The base joint of a small robot arm is driven through a gear pair under a hollow reducer. This part encloses the pair in semi-fluid grease and carries the motor. 1,500 a year.

Datum: the joint's axis and the reducer's underside. Angles start opposite the motor.

- Reducer: five M5 threads on a 100 mm circle at 0°, ±52° and ±104°; a hole and a slot for 5 mm pins at ±78°; an O-ring of 82 mm bore, 1.5 mm cord.
- Wheel: 72.2 mm diameter, 5 to 17 mm down; its screw heads reach 21 mm.
- Pinion: 57.8 mm, same height, on 63 mm centres; its 32 mm hub reaches 27 mm down.
- Motor: face 30.5 mm down, 70 mm pilot, four M5 on a 90 mm circle; comes in from below with its pinion. Its shaft has a seal, and its face gets flange sealant.
- A 34 mm sleeve turns through the middle, in a 34 × 44 × 5 lip seal.
- Everything passes a hatch with ends of 59 mm radius (joint) and 54 mm (motor).
- Wheel torque: 3.8 N m peak.

The case has to be a tight box and also set the centre distance. I mill it from 6061-T6 plate, 30.5 mm high, with ends of 57 and 52 mm radius, which leaves 2 mm all round in the hatch.

The wheel's pocket, 76 mm wide, opens upward. The pinion's, 62 mm wide, opens downward and stops 2.5 mm short of the top. That roof matters: the O-ring passes over the pinion, and a through pocket would cut its seat. The two pockets overlap by 6 mm, where the teeth meet.

The motor's pilot seat and both pin holes are cut from below in one set-up, so the 63 mm does not depend on turning the part over. The lip seal sits in a 44 mm seat with a 3 mm floor under it. Two M6 holes in the floor fill and drain the grease. Five 5.5 mm holes take long screws up into the reducer.

The model, in CadQuery:

```python
"""Gear case. z starts at the underside of the robot's base, so the reducer's underside lies at z = 152.5; the joint's axis is x = y = 0, and the motor lies toward -x."""

import math
import cadquery as cq

LEAD_IN = 0.5
SEAL_WIDTH = 5
PITCH = {5: 0.8, 6: 1}
CLEARANCE = {5: 5.5}
SWING_FLOOR = 210


def polar(d, angles, at=(0, 0)):
    return [(at[0] + d / 2 * math.cos(math.radians(a)), at[1] + d / 2 * math.sin(math.radians(a))) for a in angles]


def cylinder(d, z0, z1, spots=((0, 0),)):
    return cq.Workplane("XY", origin=(0, 0, z0)).pushPoints(spots).circle(d / 2).extrude(z1 - z0)


MOTOR_PILOT, MOTOR_PCD, MOTOR_FLANGE = 70, 90, 8
PILOT_HEIGHT = 2.5
GEAR_1_LENGTH = 57.5
GEAR_1_CASE_HOLES, GEAR_1_CASE_PINS = polar(100, (0, 52, -52, 104, -104)), polar(100, (78, -78))

GEAR_1_Z = SWING_FLOOR - GEAR_1_LENGTH
MODULE = 1
PINION_TEETH = 54
WHEEL_TEETH = 68
CENTRES_1 = 63
FACE_MODULE = 2 * CENTRES_1 / (PINION_TEETH + WHEEL_TEETH)
PINION_D, WHEEL_D = (round(FACE_MODULE * teeth + 2 * MODULE, 1) for teeth in (PINION_TEETH, WHEEL_TEETH))
MOTOR_1_AT, MOTOR_1_Z = (-CENTRES_1, 0), 122
SLEEVE_SEAL, CASE_FLOOR, CASE_ROOF = (34, 44), MOTOR_1_Z + 8, GEAR_1_Z - 2.5
CASE_SCREW, CASE_PIN = 5, 5
MOTOR_1_SCREW, MOTOR_1_SCREW_LENGTH = 5, 18
MOTOR_1_HOLES = polar(MOTOR_PCD, (45, 135, 225, 315), MOTOR_1_AT)
GREASE_PLUG, GREASE_PLUGS = 6, polar(60, (-35, 35))  # filler and drain of the input stage, which runs in semi-fluid grease
WHEEL_END, MOTOR_END = 57, 52  # radii of the case's outline

# The outline: two arcs and their common tangents
nx = -(WHEEL_END - MOTOR_END) / CENTRES_1
ny = math.sqrt(1 - nx**2)
case = (
    cq.Workplane("XY", origin=(0, 0, MOTOR_1_Z))
    .moveTo(WHEEL_END * nx, -WHEEL_END * ny)
    .threePointArc((WHEEL_END, 0), (WHEEL_END * nx, WHEEL_END * ny))
    .lineTo(MOTOR_1_AT[0] + MOTOR_END * nx, MOTOR_END * ny)
    .threePointArc((MOTOR_1_AT[0] - MOTOR_END, 0), (MOTOR_1_AT[0] + MOTOR_END * nx, -MOTOR_END * ny))
    .close()
    .extrude(GEAR_1_Z - MOTOR_1_Z)
)

# Wheel, sleeve seal and pinion
case = (
    case.cut(cylinder(round(WHEEL_D) + 4, CASE_FLOOR, GEAR_1_Z))
    .cut(cylinder(SLEEVE_SEAL[1], CASE_FLOOR - SEAL_WIDTH, CASE_FLOOR))
    .cut(cylinder(SLEEVE_SEAL[0] + 1, MOTOR_1_Z - 1, CASE_FLOOR - SEAL_WIDTH))
    .cut(cylinder(round(PINION_D) + 4, MOTOR_1_Z, CASE_ROOF, [MOTOR_1_AT]))
)

# Grease plugs, case screws, case pins and the motor's seat
case = (
    case.cut(cylinder(GREASE_PLUG, MOTOR_1_Z, CASE_FLOOR + 2 * PITCH[GREASE_PLUG], GREASE_PLUGS))
    .cut(cylinder(CLEARANCE[CASE_SCREW], MOTOR_1_Z - 2, GEAR_1_Z, GEAR_1_CASE_HOLES))
    .cut(cylinder(CASE_PIN, MOTOR_1_Z, GEAR_1_Z + 1, GEAR_1_CASE_PINS))  # in one set-up with the motor's seat: they set the centre distance
    .cut(cylinder(MOTOR_PILOT, MOTOR_1_Z, MOTOR_1_Z + PILOT_HEIGHT + 0.5, [MOTOR_1_AT]))
)

# Lead-ins of the seal's seat, the pins' holes and the motor's seat
mouths = [(SLEEVE_SEAL[1], CASE_FLOOR), (CASE_PIN, MOTOR_1_Z), (MOTOR_PILOT, MOTOR_1_Z)]
case = (
    case.edges("%CIRCLE")
    .filter(lambda e: any(abs(2 * e.radius() - d) < 1e-3 and abs(e.Center().z - z) < 1e-3 for d, z in mouths))
    .chamfer(LEAD_IN)
)

# The motor's threads
depth = math.ceil(MOTOR_1_SCREW_LENGTH - MOTOR_FLANGE + 2 * PITCH[MOTOR_1_SCREW])
drill = round(MOTOR_1_SCREW - PITCH[MOTOR_1_SCREW], 1)
drilled = depth + 2 * PITCH[MOTOR_1_SCREW]
tap = (
    cq.Workplane("XZ")
    .polyline([
        (0, 0),
        (MOTOR_1_SCREW / 2, 0),
        (MOTOR_1_SCREW / 2, depth),
        (drill / 2, depth),
        (drill / 2, drilled),
        (0, drilled + drill / 2 * math.tan(math.radians(20))),  # the mill's drills have 140 degree points
    ])
    .close()
    .revolve(360, (0, 0), (0, 1))
)
for x, y in MOTOR_1_HOLES:
    case = case.cut(tap.translate((x, y, MOTOR_1_Z)))

result = case
```
